At the rear of an outdoor solar connector a ring of plastic claws grips the cable and presses on a rubber seal. This part drives the claws home and keeps them there.

- The connector body ends in a spigot 17.5 mm long with an M15 x 1.5 outside thread. In front of it stands a shoulder 18.8 mm across.
- The claw ring projects 1.2 mm from the spigot's rear end. Its tip is 7.1 mm across when closed and widens forward at 45°. It must be pushed forward and inward.
- The cable is 5.4 to 6.1 mm across and passes through.
- Tightening takes about 2 N m, first by hand and then by spanner. Afterwards the cable must bear a 100 N pull.
- The connector carries 16 A DC, so the part must be flame-retardant.
- Sun, rain, -40 to 65 °C.
- Four per unit make 800,000 a year.

What closes the claws is a 45° cone in the nut's floor, opening from 6.7 to 8.7 mm. It meets the ring's own 45° flank, so turning the nut pushes the claws inward and the ring forward against the seal. The 6.7 mm hole clears the thickest cable by 0.3 mm a side.

The nut is 19.5 mm long and covers nearly the whole spigot. When tight it stays 0.4 mm short of the shoulder, and its floor 0.4 mm off the spigot's end. The torque therefore goes into the claws and not into a hard stop.

Running it off takes 17.1 / 1.5, or more than 11 turns. Ten shallow flutes give the fingers a hold for these. They are only 0.3 to 0.4 mm deep and leave at least 1.4 mm of wall outside the thread.

On flutes alone a common open spanner would slip before 2 N m. The rear 8 mm therefore have two flats for a 17 mm spanner. They are 7.9 mm wide, so at 2 N m each jaw presses near a flat's edge with 2000 / 7.9, or about 250 N. The flats leave 0.9 mm of wall outside the thread, and the spigot backs it there.

It is injection-moulded in flame-retardant PC. The outside narrows from 19 to 18.6 mm toward the cable, as draft, and the rear edge is rounded.

CAD program (build123d, mm):

```python
"""Long gland nut. z runs forward from its rear face; when it is tight, the spigot's rear end lies at z = 2.4."""

from math import radians, tan
from build123d import *

DRAFT = 1.5
BORE_DRAFT = 0.6
DC_CABLE = 5.7
NOOK = 0.4
PV_NUT = 19
LONG_NUT = 19.5
FLUTES = 10
SPANNER = 17
FLAT_LENGTH = 8
PV_THREAD = 15
NUT_BACK = 2
STANDING = (Align.CENTER, Align.CENTER, Align.MIN)


def lean(length, angle=DRAFT):
    return length * tan(radians(angle))


def taper(length, angle=BORE_DRAFT):
    """What a drafted diameter gains over that length."""
    return 2 * lean(length, angle)


def rounded(*corners):
    """A polygon; a corner's third number is its radius."""
    with BuildSketch() as outline:
        Polygon(*[corner[:2] for corner in corners], align=None)
        for u, v, *radius in corners:
            if any(radius):
                fillet(outline.vertices().sort_by_distance((u, v, 0))[0], *radius)
    return outline.sketch


def turned(*profile):
    """A body of revolution about z, from corners (diameter, z) or (diameter, z, radius)."""
    with BuildPart() as body:
        with BuildSketch(Plane.XZ):
            add(rounded(*[(d / 2, *rest) for d, *rest in profile]))
        revolve(axis=Axis.Z)
    return body.part


length = LONG_NUT
flutes = FLUTES

hole = DC_CABLE + 1
with BuildPart() as nut:
    add(turned((hole, 0), (PV_NUT - taper(length), 0), (PV_NUT, length), (PV_THREAD, length), (PV_THREAD, NUT_BACK, NOOK),
               (hole + 2, NUT_BACK), (hole, NUT_BACK - 1)))
    fillet(nut.faces().sort_by(Axis.Z)[0].outer_wire().edges(), 0.8)
    if flutes:
        with PolarLocations(PV_NUT / 2 + 2, flutes, start_angle=180 / flutes):
            Cone(2.6, 2.3, length, align=STANDING, mode=Mode.SUBTRACT)
    # Two flats for an open spanner; they lean in toward the cable, as draft
    with BuildSketch(Plane.YZ):
        Polygon((SPANNER / 2 - lean(2 * FLAT_LENGTH, BORE_DRAFT), -FLAT_LENGTH), (PV_NUT, -FLAT_LENGTH),
                (PV_NUT, FLAT_LENGTH), (SPANNER / 2, FLAT_LENGTH), align=None)
        mirror(about=Plane.YZ)
    extrude(amount=PV_NUT, both=True, mode=Mode.SUBTRACT)

result = nut.part
```
